The hind paw of a toy dog hides a wheel that the leg itself carries. Design the paw's outer half, on the side away from the body. Datum: the wheel's axle, at the middle of its width.

1. The wheel is 22 mm across and 6 mm wide; the floor is 11 mm below the datum.
2. The leg's skin ends on a line that falls from 15 mm above the datum at the toe to just below it, then rises to 4 mm above it at the heel. Meet it flush.
3. The leg has a 2.2 mm hole, 8 mm ahead and 1 mm up. It runs outward from 3.4 mm outboard, right through a boss; all that the leg has there ends 1.8 mm inside the paw's outer face.
4. The inner half meets this one on a plane that lies 2.8 mm inboard at the datum's height and leans 0.08 mm outboard for each millimetre down. It passes a 2.2 × 6.5 mm tapping screw 14.4 mm behind and 3 mm below, in a seat that ends 2.2 mm inboard, with 1.4 mm under the head.
5. No gap at the wheel may admit a 5 mm rod.
6. It must show the toy's metallic blue against the grey leg and bear a 30 N tug.

100,000 a year.

Since the leg carries the axle, this half bears only knocks and tugs. A thin shell is enough once its toe is held, as below: moulded ABS with a 1.6 mm wall, painted metallic blue. It is a separate piece, so the seam to the leg is also the colour line.

Two points hold it. At the toe, a 2.1 mm peg is cemented into the leg's hole. At the heel, 22 mm further back, a 4.8 mm boss takes the screw from the inner half. The peg stops the paw from turning about that one screw, and no screw shows from outside.

With a loose peg, the paw misses the 30 N when the toe is pulled outward, for the peg just slides out of its hole. The pull then bends the narrow strip of skin beside the wheel: 30 N × 20 mm on a section modulus of about 8.4 mm³ gives some 70 MPa, and ABS yields at about 40. So the peg stays free of paint and is fixed in the leg's hole with ABS cement. It then takes 30 × 29.4 / 22.4 = 39 N, or 11 MPa in its section. About 2 mm of it lies in the hole, so the bond has 13 mm² and sees 3 MPa; cured ABS cement bears 5 or more. The cement goes thinly on the peg's side and not on its end, for the hole opens 0.4 mm from the wheel. Once it has set, the paw comes off only with the leg's outer shell.

The peg's boss hangs on a rib from the axle's boss, and the leg's designer is asked to make that rib 4 mm wide. At 1.3 mm wide and 3.5 mm deep, 39 N × 5.7 mm on 2.7 mm³ gives 82 MPa. At 4 mm, the rib has 8.2 mm³ and sees 27 MPa. It gets no deeper, so it clears this half as it is. The paw bears the 30 N only with that rib.

The sole lies 8.5 mm below the axle, so the wheel stands out 2.5 mm. That suits a hard floor, though not carpet. The wheel's slot is 20.6 mm long at its outer end and leaves about 3.5 mm before and behind the tread, less than the 5 mm rod. Its edges lean 3° where the mould halves shut.

The part in CadQuery (millimetres):

```python
"""Left rear outer paw.

The origin is on the hip's axis, in the toy's middle plane; -X is ahead, -Y outboard, Z up.
The brief's datum, the wheel's axle, lies at (-26, -49, -49).
The toe's peg stays free of paint: it is fixed in the leg's hole with ABS cement.
"""

import math
import cadquery as cq

LEG_WALL = 1.6  # legs and paws
DRAFT, RIB_DRAFT = 1, 0.7
SHUT_DRAFT = 3  # edges of windows and notches, where the halves of a mould shut on each other
FAR = 150  # reach of a cut that goes through everything
WHEEL_D, WHEEL_SLOT = 22, 20.6
REAR = dict(
    parting=(42, 0.08), fullness=2.7,
    rows=[(-20.9, 1, 5, 1, 1), (-20.4, -1, 14, 6, 5), (-13, -10, 23, 6.5, 12), (2, -16, 28, 6, 15), (16, -11, 25.5, 7, 13.5), (26, -6.5, 22, 8, 12),
          (29, -4, 22, 8, 9.5), (30.5, -7, 27, 8.5, 12.5), (37, -3.5, 38, 9, 13), (46, 4.5, 42.5, 9.5, 12), (51, 7, 42, 10, 12), (56.8, 5, 42, 10, 10), (57.2, 13, 34, 6, 6), (57.5, 21, 25, 1, 1)],
    # from here on, (x, z) from the axis
    paw=[(-52, -31), (-33, -33.5, 5), (-27.5, -48, 10), (-21, -51.5, 5), (-7, -44.6, 1), (3, -52), (3, -75), (-52, -75)],
    axle=(-26, -49), wheel_y=49, wheel_w=6, forks=(41.3, 52.4), peg=(-34, -48),  # forks and peg
    paw_screw=(-11.6, -52))
PILOT, BOSS_D = 1.7, 4.8


def blend(rows, times):
    """Smooth rows that follow the guide rows: a cubic B-spline, by subdivision."""
    for _ in range(times):
        halves = [[(u + v) / 2 for u, v in zip(a, b)] for a, b in zip(rows, rows[1:])]
        knots = [[(u + 6 * v + w) / 8 for u, v, w in zip(a, b, c)] for a, b, c in zip(rows, rows[1:], rows[2:])] + [list(rows[-1])]
        rows = [list(rows[0])] + [row for pair in zip(halves, knots) for row in pair]
    return rows


def station(x, y0, y1, z0, z1, above, below, mid, draft):
    """The outline across X at x; fullness 2 is an ellipse. Both halves lean in from mid by the draft."""
    y, half, edges = (y0 + y1) / 2, (y1 - y0) / 2, []
    for high, power in ((z1 - mid, above), (z0 - mid, below)):
        lean = min(math.tan(math.radians(draft)) * abs(high), half / 2)
        fine = []
        for k in range(201):
            c, s = math.cos(k * math.pi / 200), math.sin(k * math.pi / 200) * (k < 200)
            r = (abs(c) ** power + s ** power) ** (-1 / power)
            fine.append(cq.Vector(x, y + (half - lean * s * r) * c * r, mid + high * s * r))
        run = [0]
        for a, b in zip(fine, fine[1:]):
            run.append(run[-1] + (b - a).Length)
        points = [fine[0]]
        for k in range(1, 12):
            s = run[-1] * k / 12
            i = sum(d <= s for d in run) - 1
            points.append(fine[i] + (fine[i + 1] - fine[i]) * ((s - run[i]) / (run[i + 1] - run[i])))
        points.append(fine[-1])
        ways = [cq.Vector(0, -lean, way * high).normalized() * (run[-1] / 12) for way in (1, -1)]
        edges.append(cq.Edge.makeSpline(points, tangents=ways, parameters=list(range(13)), scale=False))
    return cq.Wire.assembleEdges(edges)


def hull(guides, wall=0, draft=DRAFT):
    """A closed body along X from guide rows (x, y0, y1, z0, z1, above, below, mid), or the room inside its wall."""
    fine = blend(guides, 5)
    rows, start, end = [list(row) for row in fine[::8]], fine[0][0], fine[-1][0]
    for row in rows if wall else []:
        x = row[0] = start + wall + (row[0] - start) * (1 - 2 * wall / (end - start))
        near = [(r, math.sqrt(max(wall ** 2 - (r[0] - x) ** 2, 0))) for r in fine if abs(r[0] - x) <= wall + 1e-6]
        row[1:5] = [max(r[k] + gap for r, gap in near) if k % 2 else min(r[k] - gap for r, gap in near) for k in range(1, 5)]
    return cq.Solid.makeLoft([station(*row, draft) for row in rows])


def limb(wall=0):
    """The leg, or the room inside its wall."""
    y, slope = REAR["parting"]
    full = REAR["fullness"]
    rows = [(s, -front, -back, y + slope * s - inner, y + slope * s + outer, full, full, y + slope * s) for s, back, front, inner, outer in REAR["rows"]]
    # X down the leg, Y backward, Z outward
    frame = cq.Plane((0, 0, 0), (0, 0, -1), (0, -1, 0))
    return cq.Workplane(obj=hull(rows, wall, 1.5).moved(cq.Location(frame)))


def parting_y(point):
    """How far out the parting lies at (x, z)."""
    y, slope = REAR["parting"]
    return y + 0.3 - slope * point[1]


def leg_side():
    """All that lies outside the leg's parting."""
    y, slope = REAR["parting"]
    parting = cq.Plane((0, -y - 0.3, 0), (0, -slope, -1), (0, -1, slope))
    return cq.Workplane(parting).rect(2 * FAR, 2 * FAR).extrude(60)


def paw_zone():
    """Where a leg's skin belongs to the paw."""
    corners = REAR["paw"]
    outline = cq.Sketch().polygon([(c[1], c[0]) for c in [*corners, corners[0]]])
    for x, z, radius in (c for c in corners if len(c) == 3):
        outline = outline.reset().vertices(cq.selectors.NearestToPointSelector((z, x, 0))).fillet(radius)
    return cq.Workplane("ZX", origin=(0, -72, 0)).placeSketch(outline.reset()).extrude(50, taper=RIB_DRAFT)


def post(at, d, length, draft):
    """A round post outward, of diameter d at its start; it grows on the way by the draft."""
    grow = length * math.tan(math.radians(draft))
    return cq.Workplane(obj=cq.Solid.makeCone(d / 2, d / 2 + grow, length, cq.Vector(*at), cq.Vector(0, -1, 0)))


def turned(at, profile):
    """A body of revolution about -Y, from corners (radius, distance along)."""
    return cq.Workplane("YZ", origin=at).polyline([(-h, -r) for r, h in profile]).close().revolve(360, (0, 0), (1, 0))


def pilot(at, depth, d=PILOT):
    """A cored hole for a tapping screw."""
    r = d / 2 + 0.05
    return turned(at, [(0, 0), (r + 0.3, 0), (r, 0.3), (r - 0.01 * depth, depth), (0, depth)])


def wheel_room():
    (x, z), outer = REAR["axle"], REAR["forks"][1]
    side, r = REAR["wheel_y"] - REAR["wheel_w"] / 2 - 0.6, WHEEL_D / 2 + 0.55
    middle = parting_y(REAR["axle"])
    slot = (
        cq.Workplane("ZX", origin=(x, -outer, z - (r + 1) / 2))
        .rect(r + 1, WHEEL_SLOT)
        .extrude(outer - middle, taper=-SHUT_DRAFT)
    )
    return turned((x, 0, z), [(0, side), (r, side), (r + 0.15, middle), (r, outer), (0, outer)]).union(slot)


room = limb(LEG_WALL)
cap = limb().cut(room).intersect(leg_side()).intersect(paw_zone())

# the screw's boss, from the joint to the wall of the room
x, z = REAR["paw_screw"]
joint = (x, -parting_y(REAR["paw_screw"]) - 0.3, z)
line = cq.Edge.makeLine(cq.Vector(*joint), cq.Vector(x, -FAR, z))
depth = line.intersect(room.val()).Edges()[0].Length()
boss = post(joint, BOSS_D, depth + 12, RIB_DRAFT)

# the toe's peg
x, z = REAR["peg"]
peg = post((x, -REAR["forks"][1] - 0.2, z), 2.1, 12, DRAFT)

skin = limb(LEG_WALL / 2)
cap = cap.union(skin.intersect(boss)).union(skin.intersect(peg))

result = cap.cut(wheel_room()).cut(pilot(joint, round(min(depth - 0.3, 15), 1)))
```
